The tool spindle of a picking robot turns in a matched pair of ball bearings, set in a small platform. This part holds their outer rings down. Datum: the spindle's axis and the top of the outer rings.

- Outer rings: 35 mm across; their flat face starts at 31 mm.
- A lock nut, 28 mm across and 5 mm high, turns with the spindle. It stands on the inner ring, with its foot level with the top of the outer rings.
- Platform: a round recess of 49 mm, whose floor lies 0.6 mm below the rings. Three M3 threads on a 41 mm circle, 120° apart.
- A hub 32 mm across turns 5.5 mm above the rings.
- Upward push on the spindle: up to 2.8 kN, in a crash.
- The part moves with the tool, so weight counts.
- 300 a year.

The recess floor lies below the rings, so a flat disc can press on the rings alone and needs no step. That makes it a laser-cut part in aluminium sheet, 3.04 mm thick, with no machining.

The outside is 48.6 mm, an easy fit in the 49 mm recess. The 30 mm bore clears the turning lock nut by 1 mm all round and still covers the whole flat face of the outer ring. The disc stays 2.5 mm below the hub.

Three M3 screws at 0.5 N m give about 0.8 kN each, 2.5 kN in all. A crash at the full 2.8 kN can lift the disc slightly, and each screw then carries 0.93 kN. That is little for an M3; whether the disc stays flat has to be tested. The 0.6 mm gap would let hard-driven screws bow the disc, so they are drawn up in turn and to that torque only.

The part in OpenSCAD (millimetres):

```openscad
// Bearing cap.

$fn = 96;

CLEAR_3 = 3.4;
BEARING_LIP_D = 30;
CAP_D = 48.6;
CAP_T = 3.04;
CAP_PCD = 41;
CAP_SCREWS = 3;

module bearing_cap_outline() {
    difference() {
        circle(d = CAP_D);
        circle(d = BEARING_LIP_D);
        for (k = [0 : CAP_SCREWS - 1])
            rotate(360 / CAP_SCREWS * k)
                translate([CAP_PCD / 2, 0])
                    circle(d = CLEAR_3);
    }
}

linear_extrude(height = CAP_T)
    bearing_cap_outline();
```
